Three servo motors drive belts inside a case at the back of a robot's forearm. This plate closes the case and carries the motors. Make 40 a year.

Datum: the belt shafts' common axis, on the case's rear face; x across.
- Case: face 382 x 172 mm, from x = -261 to 121. Opening from x = -247 to 94 and y = -52 to 60. Eight M8 threads at x = -245, -135, -5 and 105, y = ±73.
- A turning hub, 32 mm across, and its shaft's end stand up to 5 mm out of the case at the datum.
- Motors at x = -200, -70 and 60: 118 mm square, spigot 110 x 4 mm, 11 mm flange with four 10 mm holes for M8 x 25 screws on a 130 mm circle, 10 kg and 29 Nm peak each. Their pulleys, up to 61 mm across, pass through the plate.
- Each motor must shift 5 mm toward the datum to take its belt, and 1 mm away to tighten it.
- Slurry must stay out. Weight matters.

The motors' positions set the belts, so the plate must be stiff and its seats accurate. I mill it from 22 mm 6061-T6, which is light and tapped directly for the motor screws.

Each spigot sits in a slot, 110 mm wide and 6 mm longer than round. It guides the motor straight along the belt while it moves 5 mm in or 1 mm out. A 76 mm hole lets the 61 mm pulley through, with 7.5 mm all round for that movement.

For sealing I use soft foam rings, but foam under a motor would let it tilt. So the rings lie in recesses 2 mm deep, one under each spigot and one round the case's opening, and metal bears on metal beside them. Between the recesses 14 mm of plate remains, and 8 mm where the hub's pocket lies under a motor's seat.

The motor screws' threads are blind, because through threads would leak: eight would open straight into the case, and the one at x = -246, y = 46 would cut across the whole 7 mm width of the foam's recess, so slurry could pass over the foam. All twelve have 15 mm of thread in a flat-bottomed core 17.5 mm deep. The screws reach 14 mm in, and 2.5 mm of floor remains above the recess. An end mill finishes each core, since a drill's point would take 2 mm of that floor.

A blind pocket, 36 mm across and 8 mm deep, clears the turning hub by 2 mm at its side and the shaft's end by 3 mm.

The part in FreeCAD (millimetres):

```python
"""Motor plate. Closes the belt room. Each wrist motor slides in its seat to take and tension its belt; the gaskets lie in recesses, so that metal bears on metal."""

import math
import FreeCAD as App
import Part
from FreeCAD import Vector


def evenly(count, first=None):
    return tuple((180 / count if first is None else first) + 360 * k / count for k in range(count))


def polar(r, angle, about=(0, 0)):
    return about[0] + r * math.cos(math.radians(angle)), about[1] + r * math.sin(math.radians(angle))


PITCH = {3: 0.5, 4: 0.7, 5: 0.8, 6: 1, 8: 1.25, 10: 1.5, 12: 1.75, 16: 2, 20: 2.5, 24: 3}
CLEAR = {3: 3.4, 4: 4.5, 5: 5.5, 6: 6.6, 8: 9, 10: 11, 12: 13.5, 16: 17.5, 20: 22, 24: 25}
FOAM_SET = 2
MOTOR_SPIGOT_D, MOTOR_RING_D = 110, 130
SPIGOT = 4
BEARINGS = {"6802": (15, 24, 5), "6002": (15, 32, 9), "6805": (25, 37, 7), "6006": (30, 55, 13), "6810": (50, 65, 7)}
GEAR_CASE_REAR, GEAR_FLOOR, MOTOR_PLATE = -180, -116, 22
GEAR_CASE_Y, GEAR_CASE_HIGH = (-121, 261), 172
MOTOR_Y = {"A4": 200, "A5": 70, "A6": -60}
MOTOR_SLIDE = 5
GEAR_X = {name: GEAR_FLOOR - 21 - 20 * k for k, name in enumerate(MOTOR_Y)}  # rear faces of the shafts' pulleys
PLATE_SCREWS = [(y, z) for y in (-105, 5, 135, 245) for z in (-73, 73)]
A6_LEAD = (1, 3)
A5_TAIL = BEARINGS["6802"][2]
A6_HUB_D = 32


def oblong(x0, x1, y0, y1, radius, z0, z1):
    """A block with rounded upright edges."""
    block = Part.makeBox(x1 - x0, y1 - y0, z1 - z0, Vector(x0, y0, z0))
    upright = [e for e in block.Edges if e.BoundBox.ZLength > (z1 - z0) / 2]
    return block.makeFillet(radius, upright)


def stadium(x0, x1, wide, z0, z1):
    r = wide / 2
    wire = Part.Wire([
        Part.LineSegment(Vector(x0, -r, z0), Vector(x1, -r, z0)).toShape(),
        Part.Arc(Vector(x1, -r, z0), Vector(x1 + r, 0, z0), Vector(x1, r, z0)).toShape(),
        Part.LineSegment(Vector(x1, r, z0), Vector(x0, r, z0)).toShape(),
        Part.Arc(Vector(x0, r, z0), Vector(x0 - r, 0, z0), Vector(x0, -r, z0)).toShape(),
    ])
    return Part.Face(wire).extrude(Vector(0, 0, z1 - z0))


def rod(d, z0, z1, at=(0, 0)):
    return Part.makeCylinder(d / 2, z1 - z0, Vector(at[0], at[1], z0))


def belt_room(grown, z0, z1):
    """Its outline on the belt case's face."""
    return oblong(14 - GEAR_CASE_Y[1] - grown, grown - 27 - GEAR_CASE_Y[0], -52 - grown, 60 + grown, 30 + grown, z0, z1)


A6_FROM = GEAR_X["A6"] - A5_TAIL - A6_LEAD[1]
MOTOR_HOLE_D = 76

top, half = MOTOR_PLATE, GEAR_CASE_HIGH / 2
motor_plate = oblong(-GEAR_CASE_Y[1], -GEAR_CASE_Y[0], -half, half, 10, 0, top)
for y in MOTOR_Y.values():
    motor_plate = motor_plate.cut(rod(MOTOR_HOLE_D, 0, top, (-y, 0)))
    x0, x1 = sorted(math.copysign(abs(y) + slide, -y) for slide in (1, -MOTOR_SLIDE))
    motor_plate = motor_plate.cut(stadium(x0, x1, MOTOR_SPIGOT_D, top - SPIGOT - FOAM_SET, top))
motor_plate = motor_plate.cut(belt_room(7, 0, FOAM_SET))
motor_plate = motor_plate.cut(rod(A6_HUB_D + 4, 0, GEAR_CASE_REAR - A6_FROM + 3))

# blind, to keep slurry out; the cores are milled flat, so that no drill's point nears the foam's recess
for y in MOTOR_Y.values():
    for angle in evenly(4):
        at = polar(MOTOR_RING_D / 2, angle, (-y, 0))
        motor_plate = motor_plate.cut(rod(8, top - 15, top, at))
        motor_plate = motor_plate.cut(rod(8 - PITCH[8], top - 15 - 2 * PITCH[8], top, at))

for y, z in PLATE_SCREWS:
    motor_plate = motor_plate.cut(rod(CLEAR[8], 0, top, (-y, z)))

result = motor_plate.removeSplitter()
Part.show(result)
```
